Nitrogen enters and leaves a wafer pod through four replaceable cartridges in its floor. This part is the cartridge's housing: it carries the filter on the pod's side and takes a valve seat from below. 120,000 a year.

Heights in mm from its lower end, all round one axis:
- Outside: a rubber sleeve, bore 23.0 at the bottom and 22.6 at height 11, must seal on it.
- From height 14.5 up, it passes a hole in the floor that narrows from 21.4 to 21.2.
- Filter: a soft disc, 16.5 x 0.5, upper face at 19. It must be backed against 80 mbar from below and left as open as possible.
- Valve seat: a polycarbonate spool from 0 to 18.55, 16.6 across at its ends, with a band 17.5 across from 8.3 to 10.3. A flat for its gate, 8.2 from the axis, runs up its whole side and through the band. It must be joined gastight for good, without glue, and press on the filter's rim.
- Clean nitrogen; washing at 60 °C.

A tight joint without glue points to ultrasonic welding, and that works best between like plastics, so the housing is PC as well.

The bore has a step half way up. Below it the diameter is 17.6 mm, which guides the seat's band; above it, 17.0 mm. When the seat is driven home, 0.25 mm a side of the band melts over 1 mm of height and makes a shear joint. With a flat right through the band, this joint is not gastight: at the flat the seat stands about 0.25 mm short of the bore over a width of 4 mm, and nothing melts there. The seat's designer is therefore asked to run the flat only from the seat's lower end to height 9.3, level with the step, so that the band is full round where it melts; the seat then always goes in with the flat downward. The housing's step is drawn for that seat, and seals with no other, so neither part is to be made until the seat's flat is changed. The welding horn presses on the outer shoulder at height 14.5.

Above the filter is a cross of two bars, 1.6 mm wide and 1.2 mm high, inside a ring with a 14.8 mm opening. It backs the disc and covers about a quarter of that opening.

The outside tapers from 23.2 to 22.8 mm, slightly larger than the sleeve, which it stretches to seal. Core and cavity meet under the grille, so the mould is a plain two-part one, gated at the middle of the cross.

The model, in CadQuery:

```python
"""Port body."""

import cadquery as cq

SOCKET_TOP = 21.5
PORT_FOOT, GRILLE_Z, PORT_BORE, FILTER_T = 7, 26, 8.5, 0.5
SEAT_TOP = GRILLE_Z - 0.9 * FILTER_T  # the seat pinches the filter's rim
SEAT_Z = (PORT_FOOT + SEAT_TOP) / 2  # the bore's step, where the flat on the seat's lower half must end
WELD_BAND = 0.25  # the shear joint's interference a side, which melts as the seat is driven home


def make_port_body():
    """A cup with a cross grille; the valve seat is welded into it by ultrasound, hard against the filter's rim, with the horn on the cup's shoulder. The cartridge is changed whole. The lower end, height 0 in the brief, is at z = 7."""
    top, r, guide = GRILLE_Z + 1.2, PORT_BORE, PORT_BORE + WELD_BAND + 0.05  # the mouth guides the seat's band onto the joint's step
    body = (
        cq.Workplane("XZ")
        .polyline([(guide + 0.1, PORT_FOOT), (11.6, PORT_FOOT), (11.4, SOCKET_TOP), (10.5, SOCKET_TOP), (10.4, top), (8.3, top),
                   (7.4, GRILLE_Z + 0.5), (7.4, GRILLE_Z), (r - 0.15, GRILLE_Z), (r, SEAT_Z), (guide, SEAT_Z - 0.3)])
        .close()
        .revolve(360, (0, 0, 0), (0, 1, 0))
    )
    for w, h in ((18, 1.6), (1.6, 18)):
        bar = cq.Workplane("XY", origin=(0, 0, GRILLE_Z)).rect(w, h).extrude(top - GRILLE_Z, taper=3)
        body = body.union(bar)
    return body


result = make_port_body()
```
